- Seals the service lid on the roof of a rotary indexer's motor cover, with electrical parts below it.
- Datum: the centre of the opening in the roof; x along the roof, y across it.
- Roof: painted sheet, flat over 212 × 147 mm. Its opening is 168 × 102 mm with 8 mm corners.
- Lid: flat steel, 202 × 135 mm.
- Eight M5 screws pass through the joint, at x −79, 0 and 79 with y ±59.5, and at x ±92 with y 0.
- The gap between lid and roof is 0.8 mm once the screws are tight.
- Flood coolant and chips lie on the joint every shift, with some oil from topping up the cup below.
- The lid is opened for service and closed again on the same seal.
- Yearly need: 400.

The joint must keep out standing coolant, tolerate oil, and seal again after the lid has been off. A flat ring of NBR does this: it resists both fluids and needs nothing but two flat faces. It is cut from 1 mm sheet, so no mould is needed for 400 a year.

- **Thickness:** 1 mm pressed to 0.8 mm is a 20% squeeze.
- **Window:** the same 168 × 102 mm as the roof's opening, so no rubber hangs in the way of hands and tools. Between the opening and the lid's edge, 16.5 to 17 mm of width is under pressure.
- **Holes:** eight, 5.5 mm across. They lie about midway across that width, so there is rubber on both sides of every screw.
- **Outline:** 211 × 145 mm with 4 mm corners. It reaches 4.5 to 5 mm past the lid and still lies wholly on the roof's flat part.

CAD program (CadQuery, mm):

```python
"""Lid gasket. The centre of the roof's opening is at x 301, y 106.5 here; the underside is at z 0."""

import cadquery as cq

CLEAR = {3: 3.4, 4: 4.5, 5: 5.5, 6: 6.6, 8: 9}


def grid(us, vs):
    return [(u, v) for u in us for v in vs]


GASKET_T = 1
COVER_FRONT = 33
COVER_BACK = 180
RISER = 190
COVER_END = 412
COVER_X = (RISER + COVER_END) / 2
COVER_Y = (COVER_FRONT + COVER_BACK) / 2
LID = (202, 135)
LID_OPENING = (168, 102)
LID_PLACES = grid((-79, 0, 79), (-59.5, 59.5)) + grid((-92, 92), (0,))  # from the lid's centre

plane = cq.Plane(origin=(COVER_X, COVER_Y, 0))

window = (
    cq.Workplane(plane)
    .rect(*LID_OPENING)
    .extrude(GASKET_T)
    .edges("|Z")
    .fillet(8)
)
holes = (
    cq.Workplane(plane)
    .pushPoints(LID_PLACES)
    .circle(CLEAR[5] / 2)
    .extrude(GASKET_T)
)

result = (
    cq.Workplane(plane)
    .rect(LID[0] + 9, LID[1] + 10)
    .extrude(GASKET_T)
    .edges("|Z")
    .fillet(4)
    .cut(window)
    .cut(holes)
)
```
